A blown-fuse signal is held back against a 6.4 N spring by one link that must survive years at about 110 °C, then melt at once when the main fuse element parts and current moves over to it. Until then it lies in parallel with that element, about 11 milliohm when hot at 50 A, and should carry next to nothing. It starts in a brass plug, crimped, passes 0.5 mm holes and a silicone seal, then runs up a 4 mm bore to the far side of a copper plate 331.8 mm away. There it is brazed, leaving through a hole whose edge is 0.5 mm from its axis. We build 600 a year.

The link wants high resistance, small section and strength when warm: nichrome wire, 0.25 mm, cut from stock. Its section is 0.049 mm², so 6.4 N pulls it at 130 MPa, modest for this alloy at 110 °C. It is about 0.34 m long, which makes some 7.6 ohm. With 50 x 0.011 = 0.55 V across the fuse, only about 0.07 A goes this way. Once the main element opens, the thin section has no chance of carrying the fault.

One end stays straight for the crimp. At the other, the wire turns over the hole's edge at a 0.5 mm radius and lies flat on the plate for 8.5 mm. That gives the braze some length to hold. The bend alone can't hold the spring meanwhile: 6.4 N at 0.5 mm from the hole's edge makes 3.2 N mm, and this wire bends open at about 1 N mm (0.25³/6 x 400 MPa), or less at brazing heat. So the signal is held pressed in, with the spring's pull off the wire, from before the wire is drawn taut and bent until the braze has cooled. The bend is made after threading, since a bent tail wouldn't pass the holes.

CAD program (CadQuery, mm):

```python
"""Restraining wire."""

import cadquery as cq

FUSE_L = 360.2
CORE_L = 304
END_T = 1.2
CORE_Z = (FUSE_L - CORE_L) / 2
BUTTON_FLOOR = 1.5
WIRE_D = 0.25
WIRE_BEND = 0.5
WIRE_TAIL = 9
WIRE_L = CORE_Z + CORE_L + END_T + WIRE_D / 2 - BUTTON_FLOOR

path = (
    cq.Workplane("XZ")
    .moveTo(0, 0)
    .lineTo(0, WIRE_L - WIRE_BEND)
    .tangentArcPoint((WIRE_BEND, WIRE_L), relative=False)
    .lineTo(WIRE_TAIL, WIRE_L)
    .wire()
)
wire = cq.Workplane("XY").circle(WIRE_D / 2).sweep(path)

result = wire
```
